Small jars, from 30 mm across, would tip on the bare floor of a wire basket, whose 2.8 mm cross wires leave gaps of 17.2 mm; this part lies on them and closes the gaps. From the middle of the plan, six uprights of 4.2 mm stand at x = ±137.15, y = 0 and ±140 mm. Four fittings, 16 mm wide, rise 0.95 mm above the wires at y = ±160 and reach in to x = ±136.5. Posts at the front have their rear faces at y = -205.25; at the back there is room to y = 209. It goes in from above, past wires that leave an opening of 278.5 x 406 mm, and comes out for washing. Spills are common. 60,000 a year.

To cover the floor, the piece is 4 mm longer than the opening that it passes, so it must bend. Polypropylene sheet of 0.5 mm can be bowed through, springs flat again, and isn't harmed by water. One stroke of a steel-rule die cuts the whole outline.

It measures 278 x 410 mm with 12 mm corners, and lies 2.5 mm back from the middle. Its front edge is then at y = -202.5, 2.75 mm clear of the posts.

Six notches, 8 mm wide, have round ends centred on the uprights. They clear the uprights by 1.9 mm, which lets the sheet drop in easily. The fittings rise higher than the sheet is thick, so it is cut away round them: four notches, 18 mm wide, reach in to x = ±135 and leave 1 mm on either side and 1.5 mm at the inner face. These gaps are smaller than those at the uprights, so the sheet meets the fittings first, and they locate it.

The model, in CadQuery:

```python
"""Liner."""

import cadquery as cq

WIRE = 4.5  # rim, ring, frame and tie bar
WIDTH = 283
SIDE = WIDTH / 2
UPRIGHT_D = 4.2
UPRIGHT_PITCH = 140
UPRIGHT_X = SIDE - (WIRE + UPRIGHT_D) / 2
FLOOR_PITCH = 20
LINER_W, LINER_L, LINER_R, LINER_Y = 278, 410, 12, 2.5
LINER_T = 0.5
NOTCH_W = 8  # clears the uprights by 1.9
HOOK_NOTCH_W, HOOK_NOTCH_X, HOOK_NOTCH_R = 18, 135, 1
HOOK_Y = 8 * FLOOR_PITCH

upright_notches = (
    cq.Workplane("XY")
    .rarray(2 * (UPRIGHT_X + NOTCH_W / 2), UPRIGHT_PITCH, 2, 3)
    .slot2D(2 * NOTCH_W, NOTCH_W)
    .extrude(LINER_T)
)

hook_notches = (
    cq.Workplane("XY")
    .rarray(LINER_W, 2 * HOOK_Y, 2, 2)
    .rect(LINER_W - 2 * HOOK_NOTCH_X, HOOK_NOTCH_W)
    .extrude(LINER_T)
    .edges("|Z")
    .fillet(HOOK_NOTCH_R)
)

liner = (
    cq.Workplane("XY", origin=(0, LINER_Y, 0))
    .rect(LINER_W, LINER_L)
    .extrude(LINER_T)
    .edges("|Z")
    .fillet(LINER_R)
    .cut(upright_notches)
    .cut(hook_notches)
)

result = liner
```
